A lift-off hatch closes an opening at the rear of a robot's 3 mm thick dome, and something behind the opening must carry it, flush with the skin, on 1.5 mm of squeezed foam. Above the floor, the dome's outer radius is 247 mm at 96, 241 at 146, 220 at 230 and 109 at 391; the hatch, also 3 mm thick, is 228 mm wide at 96 and 230 and 122 at 391, and its inner face has bosses 3 mm high and 5 mm wider than the magnets that fill them, which are 8 mm across at 377 (20 degrees each side of the middle) and 10 mm across at 125 (25 degrees), each needing a partner. A battery 160 mm wide passes through between 118 and 238 with 10 mm to spare all round, and someone may push the hatch with 50 N; 50 a year.

Everything this piece touches is curved two ways, so it is sintered in PA12 to the dome's own shape, with no forming tool.

It is a frame 4 mm thick. Outside the hatch's edge it runs 14 mm behind the dome, which takes a 12 mm wide, 0.8 thick double-sided tape. Inside the edge a 9 mm ledge is stepped down to leave the foam its 1.5 mm.

Pulling the hatch draws the frame against the dome and closes the tape joint. Only a push opens it, and 50 N on roughly a metre of tape is about 0.004 MPa.

Four ears, the upper two 40 mm across and the lower two 30, hold the partner magnets 0.2 mm behind the hatch's, for a strong pull without contact. The lower ears would reach into the battery's path, so they are cut off along a clear way 180 mm wide and 140 high.

The upper ears are the wider ones because they stand farther from the ledge. At 30 mm across they would catch it by only 1.8 mm, on a root 14 mm wide and 1.9 thick. A push can close the 0.2 mm gap and land on one magnet, 13 mm from that root, and 50 x 13 / (14 x 1.9² / 6) is about 77 MPa, where sintered PA12 breaks near 48. At 40 mm across they lap nearly 7 mm into the ledge on a root 30 mm wide, and 50 x 13 / (30 x 1.9² / 6) is about 36 MPa.

The part in OpenSCAD (millimetres):

```openscad
// Hatch seat. A frame taped behind the opening, with a ledge for the foam and four ears for magnets.
//
// It is built in its place in the robot: the origin is on the floor under the dome's middle, Z is up and the rear is at -Y.
// The result is then turned about that origin, so that the opening's chord lies level and the outer face looks up.

$fn = 96;
DOME_FN = 144;
OUTLINE_FN = 48;
eps = 0.01;

RIM_D = 520;
FOOT_R = 252;
FOOT_Z = 33;
LEAN = 3;
SKIRT_ARC = 1300;
SKIRT_END = 8;
SHOULDER_ARC = 400;
NECK_ARC = 120;
WALL = 3;
POLE_D = 68;
NECK_Z = 503;
HATCH_EDGE = [[114, 96], [114, 230], [61, 391]];
HATCH_CORNER = 8;
HATCH_TILT = 25;
HATCH_SWEEP = 100;  // the part of the dome's turn that holds the hatch and its seat
LEDGE = 9;
LAP = 14;
SEAT_T = 4;
FOAM_T = 1.5;
TAPE_T = 0.8;
EAR_D = [[8, 40], [10, 30]];  // by the magnet's diameter; the upper ears stand farther from the ledge and need the wider root
MAGNET_T = 3;
MAGNET_ROWS = [[8, 20, 377], [10, 25, 125]];  // diameter, angle from the hatch's middle and height
BATTERY = [160, 180, 120];
BATTERY_ROOM = 10;  // on each side, as it passes the hatch seat
SHEET_T = 3;
TRAY_Z = 115;
BATTERY_Z = TRAY_Z + SHEET_T;
SIDES = [1, -1];

function polar(centre, radius, angle) = centre + radius * [cos(angle), sin(angle)];

// Points of an arc, without its first one.
function arc(centre, radius, start, end, steps) =
    [for (i = [1:steps]) polar(centre, radius, start + (end - start) * i / steps)];

function circumcentre(a, b, c) =
    let (u = b - a, v = c - a, uu = u * u, vv = v * v)
    a + [v[1] * uu - u[1] * vv, u[0] * vv - v[0] * uu] / (2 * cross(u, v));

// The arc from a through b to c, less than half a turn.
function arc_through(a, b, c, steps = 14) =
    let (
        centre = circumcentre(a, b, c),
        from = a - centre,
        to = c - centre,
        start = atan2(from[1], from[0]),
        sweep = atan2(cross(from, to), from * to)
    )
    arc(centre, norm(from), start, start + sweep, steps);

SKIRT_CENTRE = polar([FOOT_R, FOOT_Z], -SKIRT_ARC, LEAN);
SHOULDER_CENTRE = polar(SKIRT_CENTRE, SKIRT_ARC - SHOULDER_ARC, SKIRT_END);
NECK_CENTRE = polar([POLE_D / 2, NECK_Z], NECK_ARC, LEAN);
ACROSS = NECK_CENTRE[0] - SHOULDER_CENTRE[0];
RISE = NECK_CENTRE[1] - SHOULDER_CENTRE[1];
CONE_LEAN = atan2(RISE, ACROSS) - acos((SHOULDER_ARC + NECK_ARC) / norm([ACROSS, RISE]));

// Radius and lean of the dome at a height below its neck.
function skin(z) =
    let (
        low = z < polar(SKIRT_CENTRE, SKIRT_ARC, SKIRT_END)[1],
        centre = low ? SKIRT_CENTRE : SHOULDER_CENTRE,
        radius = low ? SKIRT_ARC : SHOULDER_ARC,
        lean = asin((z - centre[1]) / radius)
    )
    [polar(centre, radius, lean)[0], lean];

// A place on the dome's skin: Z points out of it, Y down its slope.
module on_dome(bearing, z) {
    place = skin(z);
    rotate([0, 0, bearing])
        translate([0, place[0], z])
            rotate([place[1] - 90, 0, 0])
                children();
}

module round_bar(diameter, start, end) {
    translate([0, 0, min(start, end)])
        cylinder(d = diameter, h = abs(end - start));
}

// The dome's profile at a depth under its skin, from the foot up to the neck's arc.
function dome_profile(inset) = concat(
    [polar(SKIRT_CENTRE, SKIRT_ARC - inset, LEAN)],
    arc(SKIRT_CENTRE, SKIRT_ARC - inset, LEAN, SKIRT_END, 5),
    arc(SHOULDER_CENTRE, SHOULDER_ARC - inset, SKIRT_END, CONE_LEAN, 20),
    [polar(NECK_CENTRE, -NECK_ARC - inset, CONE_LEAN)]
);

// The layer between two depths under the skin, at the dome's rear.
module dome_layer(outer, inner) {
    inside = dome_profile(inner);
    rotate([0, 0, 270 - HATCH_SWEEP / 2])
        rotate_extrude(angle = HATCH_SWEEP, $fn = DOME_FN)
            polygon(concat(
                dome_profile(outer),
                [for (i = [len(inside) - 1:-1:0]) inside[i]]
            ));
}

// A point of the dome's rear as seen square to the hatch's chord.
function seen(x, z) =
    let (y = -sqrt(pow(skin(z)[0], 2) - x * x))
    [x, y * sin(HATCH_TILT) + z * cos(HATCH_TILT)];

// The hatch's edge as seen square to its chord.
module hatch_outline(grow = 0) {
    foot = HATCH_EDGE[0];
    waist = HATCH_EDGE[1];
    top = HATCH_EDGE[2];
    offset(delta = grow)
        offset(r = HATCH_CORNER, $fn = OUTLINE_FN)
            offset(delta = -HATCH_CORNER)
                polygon(concat(
                    arc_through(seen(foot[0], foot[1]), seen(waist[0], waist[1]), seen(top[0], top[1])),
                    arc_through(seen(top[0], top[1]), seen(0, top[1]), seen(-top[0], top[1])),
                    arc_through(seen(-top[0], top[1]), seen(-waist[0], waist[1]), seen(-foot[0], foot[1])),
                    arc_through(seen(-foot[0], foot[1]), seen(0, foot[1]), seen(foot[0], foot[1]))
                ));
}

// Extrudes an outline square to the hatch's chord, through the dome's skin.
module hatch_prism() {
    rotate([90 - HATCH_TILT, 0, 0])
        translate([0, 0, FOOT_R / 2])
            linear_extrude(height = FOOT_R)
                children();
}

module frame() {
    difference() {
        intersection() {
            dome_layer(WALL + TAPE_T, WALL + TAPE_T + SEAT_T);
            hatch_prism()
                difference() {
                    hatch_outline(LAP);
                    hatch_outline(-LEDGE);
                }
        }
        // room for the hatch and its foam
        intersection() {
            dome_layer(1, WALL + FOAM_T);
            hatch_prism() hatch_outline();
        }
    }
}

// Places its children at both magnets of a row.
module at_magnets(row) {
    for (side = SIDES)
        on_dome(180 + side * row[1], row[2])
            children();
}

// A piece of the hatch, with its chord level.
module laid_flat() {
    rotate([HATCH_TILT - 90, 0, 0])
        children();
}

module seat() {
    difference() {
        union() {
            difference() {
                frame();
                for (row = MAGNET_ROWS)
                    at_magnets(row)
                        round_bar(row[0] + 7, 0, -WALL - MAGNET_T - 0.2 - eps);
            }
            for (row = MAGNET_ROWS)
                at_magnets(row)
                    round_bar(lookup(row[0], EAR_D), -WALL - MAGNET_T - 0.2, -WALL - 2 * MAGNET_T - 2.2);
        }
        for (row = MAGNET_ROWS)
            at_magnets(row)
                round_bar(row[0] + 0.2, 0, -WALL - 2 * MAGNET_T - 0.2);
        // the lower ears end beside the battery's way
        translate([-BATTERY[0] / 2 - BATTERY_ROOM, -RIM_D / 2, BATTERY_Z - BATTERY_ROOM])
            cube([BATTERY[0] + 2 * BATTERY_ROOM, RIM_D, BATTERY[2] + 2 * BATTERY_ROOM]);
    }
}

laid_flat() seat();
```
